This conductor takes 1443 A from a transformer's low-voltage coil to the site's busbar. Heights are from the floor, y from the core's middle plane, x from the coil's middle.

- Start: the outer face of a copper foil at y 196, from height 330 to 1095, joined along its whole height.
- An earthed beam lies above the coil, y 140 to 200, height 1205 to 1315; keep 20 clear.
- Two insulating posts end at y 370, each with an M10 thread: heights 1255 and 1386. The lower may be 3 off sideways, the upper 3 off in height.
- End: bar end 100, its top edge at 1515, with four holes 13.5, 50 across, 20 and 60 from the edge.
- At most 2.5 A/mm².
- In a short circuit: 2.7 kN outward below the upper post, and 600 N sideways at the end holes.
- 900 a year.

The bar end fixes the width at 100, so standard flat copper 100 × 8 is the natural stock: 1443 / 800 = 1.8 A/mm². It is cut to length, bent twice and tinned for the bolted joints.

The lower leg lies flat on the foil from height 330, so the weld can run the foil's full height. At 1150 the bar turns outward, rising at 20°, and passes the beam with more than 45 clear. At y 370 it turns upright again and meets both posts face to face. Both bends have an inside radius of 10.

The post holes are slots 11 wide with 6 between centres, which gives 3 either way. The lower one lies level and the upper one stands upright, each along its own error.

The posts share the outward push. Sideways, 600 N acts at most 109 above the upper post: 65,400 / 13,300 mm³ = 5 MPa.

CAD program (OpenSCAD, mm):

```openscad
// Phase bar.

$fn = 96;

CORE_STEPS = [[180, 128], [170, 160], [160, 180], [140, 210], [120, 230], [100, 244], [70, 260]];
CORE_Y = CORE_STEPS[len(CORE_STEPS) - 1][1] / 2;
BEAM_W = 60;
TIE_T = 8;
TIE_STRIP_T = 2;
BEAM_IN = CORE_Y + TIE_STRIP_T + TIE_T;
BEAM_OUT = BEAM_IN + BEAM_W;
TAB_T = 10;  // steel tab between the beam and the upper post
COIL_Z = 295;
COIL_H = 835;
COIL_MID = COIL_Z + COIL_H / 2;
LV_FLAT = 157;
LV_BUILD = 39;  // built out from the former
FOIL_H = 765;
FOIL_MARGIN = (COIL_H - FOIL_H) / 2;
STRAP_SLOT = 6;  // between the centres of a post's slot
BAR_W = 100;
BAR_T = 8;
BAR_BEND = 10;
BAR_SLOPE = 20;
PAD_HOLE = 13.5;  // bar end 100, DIN 43673
PAD_ACROSS = 50;
PAD_ROWS = [20, 60];
PAD_TOP = 1515;
LV_POST_L = 160;
LV_POST_Z = 1386;
BAR_SLOT = STRAP_SLOT;  // level at the lower post, upright at the upper one; each takes up 3 either way
BRACE_POST_Z = 1255;  // between a coil's two bars, which push apart with 2.7 kN in a fault of 24 kA
TAB_OUT = BEAM_OUT + TAB_T;
PHASE_BAR_Y = TAB_OUT + LV_POST_L;
PHASE_KNEE_Z = 1150;
CLEAR_10 = 11;
UP = [0, 0, 1];
RIGHT = [1, 0, 0];
eps = 0.01;

function arc(c, r, from, to, steps = 32) =
    [for (i = [0:steps]) let (a = from + (to - from) * i / steps) c + r * [cos(a), sin(a)]];

// A hole through the bar's upper leg, at x and z.
module drill(x, z, d) {
    translate([x, PHASE_BAR_Y - eps, z])
        rotate([-90, 0, 0])
            cylinder(d = d, h = BAR_T + 2 * eps);
}

// A bar joint's slot, lengthwise along the given direction.
module slot(z, along, width) {
    hull()
        for (side = [-1, 1])
            translate(side * BAR_SLOT / 2 * along)
                drill(0, z, width);
}

// Up out of the coil, outward under the beam, and up again; z from the coil's middle.
module bar_profile(y_in, y_out, knee, low, high) {
    shoulder = knee + (y_out - y_in) * tan(BAR_SLOPE);
    turn = 90 - BAR_SLOPE;
    r_in = BAR_BEND;
    r_out = BAR_BEND + BAR_T;
    setback = (BAR_BEND + BAR_T / 2) * tan(turn / 2);
    knee_c = [y_in + r_out, knee - COIL_MID - setback];
    shoulder_c = [y_out - r_in, shoulder - COIL_MID + setback];

    polygon(concat(
        [[y_in, low - COIL_MID]],
        arc(knee_c, r_out, 180, 180 - turn),
        arc(shoulder_c, r_in, -turn, 0),
        [[y_out, high - COIL_MID], [y_out + BAR_T, high - COIL_MID]],
        arc(shoulder_c, r_out, 0, -turn),
        arc(knee_c, r_in, 180 - turn, 180),
        [[y_in + BAR_T, low - COIL_MID]]
    ));
}

// The four holes of a bar end 100.
module pad_holes(top) {
    for (row = PAD_ROWS, side = [-1, 1])
        drill(side * PAD_ACROSS / 2, top - row, PAD_HOLE);
}

difference() {
    rotate([90, 0, 90])
        linear_extrude(BAR_W, center = true)
            bar_profile(LV_FLAT + LV_BUILD, PHASE_BAR_Y, PHASE_KNEE_Z, COIL_Z + FOIL_MARGIN, PAD_TOP);
    pad_holes(PAD_TOP - COIL_MID);
    slot(LV_POST_Z - COIL_MID, UP, CLEAR_10);
    slot(BRACE_POST_Z - COIL_MID, RIGHT, CLEAR_10);
}
```
